A sleeved cable bundle, 19 mm thick, crosses the front of a robot's elbow and has to be held there at two points while the loops on both sides swing. Two M5 threads, 60 mm apart, sit in a flat rib 78 mm long, centred between them. Measured along the bundle from that centre, the ties go 72 mm to one side and 60 mm to the other, with the bundle lying straight over the screws' line. Reckon with 100 N at either tie. The place is open to sanding dust and to view. One per robot makes 300 a year.

Both ties lie beyond the ends of the rib, so a straight bar gives each of them a free end to wrap round. I make it 164 mm long, which leaves 10 mm past the outer tie, and 18 mm wide, about as wide as the bundle it supports. The outer tie overhangs the rib by 33 mm: 100 N toward the rib is 3.3 N m there, and a section of 18 by 4 mm carries it at 69 MPa. A pull away from the rib bends the bar at the screw instead, 42 mm from the tie: 4.2 N m on the 12.5 mm of width that the hole leaves makes 126 MPa, still well inside the 235 MPa of S235. Making the bar symmetrical means it cannot be fitted the wrong way round. It is laser-cut with its two 5.5 mm holes and its notches, and needs no bending. The corners have 4 mm radii and the edges are tumbled so that they do not cut the sleeve, and powder coating protects the steel.

On plain long edges only friction would hold the ties, and a pull of 100 N along the bundle could work the outer one over the last 10 mm and off the end. So both long edges have notches 6 mm long and 2 mm deep, centred 60 and 72 mm from the middle on either side; they take ties up to 4.8 mm wide, and the bar stays symmetrical. They leave 14 mm of width: where the inner notches begin, 15 mm from the outer tie, 100 N is 1.5 N m and makes 40 MPa, less than at the rib's end.

The part in build123d (millimetres):

```python
"""Sleeve bar."""

from typing import NamedTuple
from build123d import *

CLEARANCE = {3: 3.4, 4: 4.5, 5: 5.5, 6: 6.6, 8: 9, 10: 11, 12: 13.5, 16: 18}


class Holes(NamedTuple):
    """Like holes that enter a face. kind: drill, tap or ream; sink: the depth of a counterbore for a screw of that size."""
    face: Plane
    spots: list
    d: float
    depth: float
    kind: str = "drill"
    through: bool = True
    sink: float = 0
    screw: int = 0


def pair(apart, x=0, y=0):
    return [(x - apart / 2, y), (x + apart / 2, y)]


def clear(on, spots, size, depth, sink=0):
    return Holes(on, spots, CLEARANCE[size], depth, sink=sink, screw=size)


def panel(width, height, radius=0, x=0, y=0):
    with BuildSketch() as sketch:
        with Locations((x, y)):
            RectangleRounded(width, height, radius) if radius else Rectangle(width, height)
    return sketch.sketch


SLEEVE_BAR = 164
TIE_T = 4
TIE_SCREWS = pair(60)
TIES_AT, TIE_NOTCH = (60, 72), (6, 2)  # the ties' distances from the middle; the length and depth of the notches that keep them there


def pierced(outline, *openings):
    """A flat outline less windows and plain holes."""
    with BuildSketch() as flat:
        add(outline)
        for opening in openings:
            if isinstance(opening, Holes):
                with Locations(*opening.spots):
                    Circle(opening.d / 2, mode=Mode.SUBTRACT)
            else:
                add(opening, mode=Mode.SUBTRACT)
    return flat.sketch


def sleeve_bar_flat():
    notches = [panel(TIE_NOTCH[0], 2 * TIE_NOTCH[1], x=x, y=y) for at in TIES_AT for edge in (-9, 9) for x, y in pair(2 * at, y=edge)]
    return pierced(panel(SLEEVE_BAR, 18, 4), clear(Plane.XY, TIE_SCREWS, 5, TIE_T), *notches)


with BuildPart() as bar:
    extrude(sleeve_bar_flat(), TIE_T)

result = bar.part
```
